We need the upper horizontal member of a flooded underwater vehicle's welded aluminium hull; four are built a year. Measured from the centreline (x) and a common datum (y, forward), it joins cross ribs at y 450, 905, 1290 and 1790, side webs whose inner faces are at x ±723 up to y 1800, and bow webs at x ±470 from there to y 2210. Tunnel tubes of 312 mm pass it at (±535, 1072), and water intakes at x ±226 to 426, y 492 to 766. Sunken cameras at (±636, 1505) need open wells, and a hand hatch of 110 x 150 lies at y 1810. Four M16 lifting bolts pass at (±38, 940 and 1150) into a yoke below, which takes the 21 kN. Removable 3 mm skins, foam rods and deck gear screw into it with M5 to M8, and a depth sensor with M16 x 1.5 at (0, 1352), in sea water.

This member ties ribs and webs together and gives the deck's skin panels something to screw into. One laser-cut plate of 5052-H32 does both: it welds well, stands sea water and needs no tooling for four a year.

At 7.94 mm thick, it gives an M8 thread about one diameter of engagement and an M5 ten turns, so skins and deck gear need no nuts. The threads are drilled and tapped only after welding, since weld shrinkage would shift them.

The plate follows the side webs at ±723 mm, steps in round the camera wells and narrows to ±470 mm between the bow webs. The tunnel holes are 312.4 mm, 0.2 mm clear all round for the weld. Lifting bolts have 17.5 mm clearance holes, because the yoke carries their pull. Rounded windows take out plate wherever no panel edge, screw or weld needs it, which saves mass and lets the hull flood and drain.

The hand hatch lies at y 1900, 90 mm forward of the brief's place. At y 1810 the rib at y 1790 would run under it and split its 150 mm into 55 and 85 mm. At y 1900 the window begins 25 mm ahead of the rib, which leaves room for the two aft screws, at y 1812, beside the rib's weld. The foredeck's designer is asked to move the skin's opening and its four screw holes forward by the same 90 mm; the lid moves with them and keeps its size. Since the brief names y 1810, the lead engineer has to agree to the new place before the plate is cut.

CAD program (CadQuery, mm):

```python
"""Deck frame."""

import math
import cadquery as cq

FRAME = 7.94
SLAB = 19.05
CLEAR = {3: 3.4, 4: 4.5, 5: 5.5, 6: 6.6, 8: 9, 10: 11, 12: 13.5, 16: 17.5}  # ISO 273 medium
SIDES = (-1, 1)  # port, starboard
AXIS_Z, HALF_H, HALF_W = 660, 305, 750
DECK = AXIS_Z + HALF_H
STERN_Y, BOW_Y = 450, 1800  # where the side webs' straight top edges end
WEB_OUT = HALF_W - SLAB
WEB_IN = WEB_OUT - FRAME
SEAM_FORE = 1343
SEAM_BOW = 1620
BEACON_WAY = 20
DRAIN_D = 14
BAY_X = 470
DECK_END = 2160
WELL = ((628, 1385), (505, SEAM_BOW))  # slanted edge of a camera well
GRILLE_X = (226, 426)
GRILLE_Y = (492, 766)
HATCH_Y, HATCH_W, HATCH_L = 1900, 160, 200  # window and screws lie forward of the rib at y 1790
MOUTH_OD = 312
VERTICAL_X = 535
VERTICAL_Y = 1072
EYE_Y = 1045
EYE_BOLTS = (38, 105)
DEPTH_SENSOR_Y = 1352
COVER_Y = 1476
POST_X = 318
POST_Y = 1680
BOW_CAMERA = (0, 2100, DECK + 123)
BEACON_X, BEACON_Y = 140, 1855
RAIL_X = 452
RAIL_Y = 1960
RAIL_SCREWS_Y = (1995, 2130)
HORN_BOND = (RAIL_X, RAIL_Y - 14)  # the screw that joins a horn's anode to the frame
FLANK_RODS = ((690, -112), (690, 112))
BOW_RODS = ((155, 2085), (405, 2085), (380, 1835))


def window(u0, u1, v0, v1, radius=20):
    return (
        cq.Workplane("XY")
        .center((u0 + u1) / 2, (v0 + v1) / 2)
        .rect(u1 - u0, v1 - v0)
        .extrude(FRAME)
        .edges("|Z")
        .fillet(radius)
    )


def flipped(corners, side):
    return [(side * x, y) for x, y in corners]


def both(points):
    return [p for side in SIDES for p in flipped(points, side)]


def corners_of(u, v):
    return [(a * u, b * v) for a in SIDES for b in SIDES]


def circle_of(radius, count, start=0):
    turns = [math.radians(start + 360 * k / count) for k in range(count)]
    return [(radius * math.cos(t), radius * math.sin(t)) for t in turns]


def pins(points, diameter):
    return cq.Workplane("XY").pushPoints(points).circle(diameter / 2).extrude(FRAME)


AFT_PANEL_SCREWS = [(x, y) for x in (105, 480, 588, 700) for y in (512, 790)] + [(x, y) for x in (197, 455, 710) for y in (580, 715)]
MOUTH_SCREWS = [(VERTICAL_X + u, VERTICAL_Y + v) for u, v in circle_of(172, 6)]
MID_PANEL_SCREWS = [(x, y) for x in (105, 292, 408, 530, 636) for y in (835, 1318)] + [(710, 985), (710, 1160), *MOUTH_SCREWS]
FOREDECK_SCREWS = both([(x, 1368) for x in (105, 248, 370, 490, 600)] + [(x, 1755) for x in (111, 164, 217)] + [(88, 1505), (430, 1640), (440, 1840), (95, 1950), (95, 2040), (260, 2140)])
SPINE_SCREWS, COVER_SCREWS = [(0, 474), (0, 812)], both([(20, 0)])
HATCH_SCREWS = corners_of(HATCH_W / 2 - 12, HATCH_L / 2 - 12)
STERN_FLAT_SCREWS = [(x, 470) for x in (105, 240, 366, 488, 614)]
BOW_FLAT_SCREWS = [(706, 1650), (600, 1779)]
POST_SCREWS, PEDESTAL_SCREWS, BEACON_SCREWS = circle_of(38, 4, 45), corners_of(52, 14), circle_of(37, 3, 90)
RAIL_HOLES = both([(RAIL_X, y) for y in RAIL_SCREWS_Y])


def moved(points, x, y):
    return [(x + u, y + v) for u, v in points]


def deck_threads():
    """Thread size: places, in the deck frame."""
    m5 = both(AFT_PANEL_SCREWS + MID_PANEL_SCREWS + STERN_FLAT_SCREWS + BOW_FLAT_SCREWS) + FOREDECK_SCREWS + SPINE_SCREWS
    m5 += moved(HATCH_SCREWS, 0, HATCH_Y) + moved(COVER_SCREWS, 0, COVER_Y) + both(moved(BEACON_SCREWS, BEACON_X, BEACON_Y))
    return {5: m5, 6: both([*moved(POST_SCREWS, POST_X, POST_Y), HORN_BOND]) + moved(PEDESTAL_SCREWS, *BOW_CAMERA[:2]), 8: RAIL_HOLES + both([*BOW_RODS, *moved(FLANK_RODS, 0, VERTICAL_Y)]), 16: [(0, DEPTH_SENSOR_Y)]}


starboard = [
    (WEB_IN, STERN_Y),
    (WEB_IN, SEAM_FORE - 2),
    (WELL[0][0] - 3, SEAM_FORE - 2),
    (WELL[0][0] - 3, WELL[0][1] - 2),
    (WELL[1][0] - 5, SEAM_BOW + 2),
    (WEB_IN, SEAM_BOW + 2),
    (WEB_IN, BOW_Y),
    (BAY_X, BOW_Y),
    (BAY_X, DECK_END),
]
frame = cq.Workplane("XY").polyline(starboard + flipped(starboard[::-1], -1)).close().extrude(FRAME)

# windows on the centreline
frame = frame.cut(window(-85, 85, 530, 770)).cut(window(-55, 55, HATCH_Y - 75, HATCH_Y + 75))

# openings on both sides
grille = (
    cq.Workplane("XY")
    .center(sum(GRILLE_X) / 2, sum(GRILLE_Y) / 2)
    .rect(GRILLE_X[1] - GRILLE_X[0], GRILLE_Y[1] - GRILLE_Y[0])
    .extrude(FRAME)
)
foredeck = (
    cq.Workplane("XY")
    .polyline([(112, 1392), (575, 1392), (462, 1608), (296, 1616), (246, 1732), (112, 1732)])
    .close()
    .extrude(FRAME)
    .edges("|Z")
    .fillet(15)
)
windows = [window(*w) for w in ((468, 688, 532, 770), (125, 345, 935, 1272), (200, 425, 1865, 2060), (125, 186, 530, 770))]
for opening in [grille, foredeck, *windows]:
    frame = frame.cut(opening).cut(opening.mirror("YZ"))

# round holes
frame = frame.cut(pins(both([(VERTICAL_X, VERTICAL_Y)]), MOUTH_OD + 0.4))
frame = frame.cut(pins(both([(BEACON_X, BEACON_Y)]), BEACON_WAY))
frame = frame.cut(pins([BOW_CAMERA[:2]], DRAIN_D))
frame = frame.cut(pins(moved(corners_of(*EYE_BOLTS), 0, EYE_Y), CLEAR[16]))
for size, spots in deck_threads().items():
    frame = frame.cut(pins(spots, size))

result = frame
```
